Horizontal member that joins a greenhouse cart's kingpin to its wheel bracket. Datum: kingpin axis, x toward the wheel.

- Kingpin above: 64 mm flange, 24.94 mm spigot, four M8 on a 46 mm circle at 45 degrees. Rear wheels don't steer: their post has the same M8 pattern plus two 6 mm dowels on that circle, square to x.
- Below: an upright 8 mm cheek, 94 mm wide, with its outer face at x = 85, and two 4 mm gussets along its edges, reaching in to x = 25.
- Tie rod: an M12 pin at x = 12, 70 mm ahead of the axis. A spacer with a 32 mm foot bears on the underside.
- Lock: at 30 degrees of steering, the edge must meet a fixed corner that lies 49 mm inboard and 68 mm behind the axis.
- Load: 1 kN at the tyre, 216 mm out. Wet air.
- 80 a year, for left, right, front and rear.

One plate can serve all four corners if it is symmetrical about x. It therefore has a tie-rod ear on both sides, though each front wheel uses one, and it carries the dowel holes that only the rear needs.

It is 10 mm 304, cut by laser and welded to the cheek and gussets. The holes are drilled and reamed afterwards, so that welding can't shift them. Stainless needs no coat on the faces that bolt together.

At the kingpin flange's edge the wheel asks 1 kN x (216 - 32) mm = 184 N m. A strip 94 mm wide takes that at 184,000 / 1,567 = 117 MPa, even without the gussets, against a proof stress of about 205.

Each ear runs 18 mm past its pin, which supports the whole 32 mm spacer foot. The slanted edges from the ears to the narrow inner end reach the fixed corner at 30 degrees. The middle hole is 25.3 mm and slips over the spigot.

The part in build123d (millimetres):

```python
"""Carrier top."""

import math
from build123d import *

KINGPIN_X, CHEEK_X = 140, 225
TOP_T = 10
CARRIER_W = 94
TIE_PIN = (12, 70)
DOWEL = (6, 16)
DOWEL_SLIP = 0.05
SPINDLE_D = 25
WHEEL_CIRCLE = 46
REACH = CHEEK_X - KINGPIN_X
CLEAR = {2.5: 2.9, 3: 3.4, 4: 4.5, 5: 5.5, 6: 6.6, 8: 9, 12: 12.5}


def polar(radius, angle, z=0):
    return Vector(radius * math.cos(math.radians(angle)), radius * math.sin(math.radians(angle)), z)


def circle_of(diameter, count, start=0):
    return [tuple(polar(diameter / 2, start + 360 * k / count))[:2] for k in range(count)]


WHEEL_BOLTS = circle_of(WHEEL_CIRCLE, 4, 45)
CARRIER_PINS = circle_of(WHEEL_CIRCLE, 2, 90)
TIE_PINS = [(TIE_PIN[0], -TIE_PIN[1]), TIE_PIN]


def carrier_top_outline():
    """About the kingpin; x points to the wheel."""
    half, ear = CARRIER_W / 2, TIE_PIN[1] + 18
    with BuildSketch() as top:
        Polygon((-38, -20), (-6, -ear), (28, -ear), (38, -half), (REACH, -half), (REACH, half), (38, half), (28, ear), (-6, ear), (-38, 20), align=None)
        fillet(top.vertices().filter_by_position(Axis.X, -40, 40), 6)
        Circle(SPINDLE_D / 2 + 0.15, mode=Mode.SUBTRACT)
    return top.sketch


outline = carrier_top_outline()
thickness = TOP_T
holes = {CLEAR[12]: TIE_PINS, CLEAR[8]: WHEEL_BOLTS, DOWEL[0] + DOWEL_SLIP: CARRIER_PINS}

with BuildPart() as plate:
    extrude(outline, thickness)
    for d, spots in holes.items():
        with Locations(*spots):
            Hole(d / 2)

result = plate.part
```
